This tongue holds a heater's lid shut against 102 N. It hangs in the lid on a 3 mm pin, between ribs 16.8 mm apart. Distances are from the pin's axis.

It catches under a fixed tooth, 8 mm wide, whose tip is 0.8 mm forward and 29.2 mm down in the loaded position. The tooth projects 3.5 mm rearward from a bar and has a 45° ramp on top. A spring leans the tongue 10° forward into the catch; pressing the release button brings it upright, where it must be clear.

The button's axis is 7.5 mm down. Its 4 mm stem passes through the tongue, its 8.4 mm shoulder pushes from the front, and the 6 mm spring bears on the back. A 12 mm clip on the button comes to within 1.6 mm forward of the pin's axis.

The tooth sits in a pocket 17.7 mm wide, with its floor 33.2 mm down and its rear wall 3.2 mm back. Ethanol is wiped about. Make 1,500 a year.

A straight pull between pin and tooth suits a flat strip. I laser cut it from 1.2 mm stainless 304, which ethanol does not harm, and curl one end round the pin.

The strip is 16 mm wide, 0.4 mm clear of each rib. It runs 2.2 mm behind the pin's axis, so the pull also bends it, at the stem's hole by up to 102 x 2.2 / (11.3 x 1.2² / 6) = 83 MPa.

The catch is a closed eye, 11 x 5.5 mm, with its lower edge 29 mm from the pin. Leaning, it reaches 2.7 mm under the tooth; upright, it is 2.4 mm clear. The 3.5 mm bar below the eye sees 51 x 4.75 / (1.2 x 3.5² / 6) = 99 MPa, about half of yield. The strip ends at 32.5 mm, above the pocket's floor.

A 4.7 mm hole passes the stem while the tongue tilts. The button's clip would hit the curl, where it is 6 mm wide, so the curl's tail has an 8 mm notch.

The model, in OpenSCAD:

```openscad
// Latch tongue, drawn lying on its back: the origin is on the pin's axis, x runs down and z forward.
// PIVOT_Z and BUTTON_Z are heights above the lid's rim.

$fn = 96;

eps = 0.01;
CURL = 285;
PIVOT_Z = 19;
TONGUE_T = 1.2;
TONGUE_W = 16;
TONGUE_L = 32.5;
TONGUE_R = 1.6;
EYE = [11, 23.5, 29];  // the eye's width, top and bottom
TONGUE_NOTCH = 8;
BUTTON_Z = 11.5;
STEM_D = 4;

function arc(r, from, to, n = 95) =
    [for (i = [0 : n]) let (a = from + (to - from) * i / n) r * [cos(a), sin(a)]];

// A strip that runs along x from under its pin, which lies along y.
module curled_leaf(width, length, t, r, corner = 1.5) {
    intersection() {
        // side view
        rotate([90, 0, 0])
            linear_extrude(width + 2 * eps, center = true)
                polygon(concat(
                    arc(r + t, 270 - CURL, 270),
                    [[length + eps, -r - t], [length + eps, -r]],
                    arc(r, 270, 270 - CURL)
                ));
        // plan, with the corners of the free end rounded
        linear_extrude(2 * (r + t + eps), center = true)
            hull() {
                translate([-r - t - eps, -width / 2])
                    square([r + t + eps + length / 2, width]);
                for (s = [-1, 1])
                    translate([length - corner, s * (width / 2 - corner)])
                        circle(corner);
            }
    }
}

difference() {
    curled_leaf(TONGUE_W, TONGUE_L, TONGUE_T, TONGUE_R);
    translate([0, 0, -TONGUE_R - TONGUE_T - eps])
        linear_extrude(TONGUE_R + TONGUE_T + eps) {
            translate([(EYE[1] + EYE[2]) / 2, 0])
                offset(r = 0.6)
                    square([EYE[2] - EYE[1] - 1.2, EYE[0] - 1.2], center = true);
            translate([PIVOT_Z - BUTTON_Z - 0.15, 0])
                circle(STEM_D / 2 + 0.35);
        }
    translate([0, -TONGUE_NOTCH / 2, -1])
        cube([4, TONGUE_NOTCH, 4]);
}
```
